Two posts form the inner mast of a reception robot. Design one post; the yearly need is 300. All heights are from the base plate it stands on.

A top plate lies at 1,021 mm. Top plate and base plate each have two 5.5 mm holes, 20 mm apart fore and aft, centred on the post. The post passes a deck at 126 mm through an opening 20.6 mm wide and 40.6 mm deep, and a side bracket steadies it at 157 mm.

Two crosspieces carry the displays on the front face. Their M5 threads lie on the post's centreline at 323.4, 345.4, 852.5 and 874.5 mm, and these must set their height. A computer plate hangs on the rear at 724 and 824 mm. Cables run up the sides, and we'll want to add brackets later.

A knock on the displays can push one post back with 290 N at the lower crosspiece and 100 N at the upper.

Brackets at many heights, with more to come, call for a slotted profile: 20 × 40 mm in 6063-T6 with 6 mm slots, its deep side fore and aft. It fits the deck's opening with 0.3 mm all round.

The post is sawn to 1,021 mm. Its two cores lie 20 mm apart, so tapping them M5, 14 mm deep at both ends, meets the holes of both plates without added feet.

Slot nuts could slip under the displays' load. Four 5.5 mm holes therefore run right through from rear to front at the crosspieces' heights, and the screws in them fix the height. The computer plate and side bracket use the slots.

The knock bends the post most at the side bracket: 290 × 0.177 + 100 × 0.706 = 122 N m. With a section modulus of about 2,550 mm³ that is 48 MPa, well below the alloy's yield.

The part in CadQuery (millimetres):

```python
"""Upright."""

import math
import cadquery as cq

PLATE = 5
CLEAR = {3: 3.4, 4: 4.5, 5: 5.5, 6: 6.6}  # clearance holes
SIDES = (1, -1)  # left, right


def grid(wide, deep, x=0, y=0):
    """The four corners of a rectangle about (x, y)."""
    return [(x + i * wide / 2, y + j * deep / 2) for i in SIDES for j in SIDES]


def polar(radius, angle, x=0, y=0):
    return x + radius * math.cos(math.radians(angle)), y + radius * math.sin(math.radians(angle))


BASE_Z = 72
BASE_TOP = BASE_Z + PLATE
MAST_Y = 45
MAST_TOP = 1098
MAST_CELL = 20
MAST_FRONT = MAST_Y - MAST_CELL
MAST_CORE_D = 4.2
MAST_THREAD = 14
T_SLOT = [(3.1, -1), (3.1, 1.8), (5.5, 1.8), (5.5, 3.4), (2.8, 6.1)]  # half width, depth
KINK = (0, -163, 972)
DISPLAY_LEAN = 12
PANEL_DEPTH = 17
BACK_T = 4  # thickness of the plate behind the lower display
STRUT_LENGTHS = (171, 281)
HANGER_BOLT_ZS = (20, 42)
HANGER_Y = MAST_FRONT - PLATE
LEAN_X, LEAN_Y = polar(1, DISPLAY_LEAN)
HANGER_ZS = [KINK[2] + ((HANGER_Y - KINK[1]) * LEAN_X - PANEL_DEPTH - BACK_T - length) / LEAN_Y for length in STRUT_LENGTHS]
UPRIGHT_HOLES = [(0, z0 + z - BASE_TOP) for z0 in HANGER_ZS for z in HANGER_BOLT_ZS]


def mast_section():
    half = MAST_CELL / 2
    mouths = [(0, -MAST_CELL, 0), (0, MAST_CELL, 180), *((x, y, math.copysign(90, x)) for x, y in grid(MAST_CELL, MAST_CELL))]
    slot = [*T_SLOT, *[(-x, y) for x, y in T_SLOT[::-1]], T_SLOT[0]]
    cavity = [(8, -2.7), (8, 2.7), (6, 2.7), (2.8, 6), (-2.8, 6), (-6, 2.7), (-8, 2.7), (-8, -2.7), (-6, -2.7), (-2.8, -6), (2.8, -6), (6, -2.7), (8, -2.7)]
    return (
        cq.Sketch()
        .rect(MAST_CELL, 2 * MAST_CELL)
        .push([cq.Location((x, y, 0), (0, 0, 1), angle) for x, y, angle in mouths])
        .polygon(slot, mode="s")
        .reset()
        .polygon(cavity, mode="s")
        .push([(0, half), (0, -half)])
        .circle(MAST_CORE_D / 2, mode="s")
        .reset()
    )


upright = cq.Workplane("XY").placeSketch(mast_section()).extrude(MAST_TOP - BASE_TOP)
for z, depth in ((0, MAST_THREAD), (MAST_TOP - BASE_TOP, -MAST_THREAD)):
    threads = (
        cq.Workplane("XY", origin=(0, 0, z))
        .pushPoints([(0, side * MAST_CELL / 2) for side in SIDES])
        .circle(5 / 2)
        .extrude(depth)
    )
    upright = upright.cut(threads)

# they set the height of the hangers
bolt_holes = cq.Workplane("XZ").pushPoints(UPRIGHT_HOLES).circle(CLEAR[5] / 2).extrude(2 * MAST_CELL, both=True)
upright = upright.cut(bolt_holes)

result = upright
```
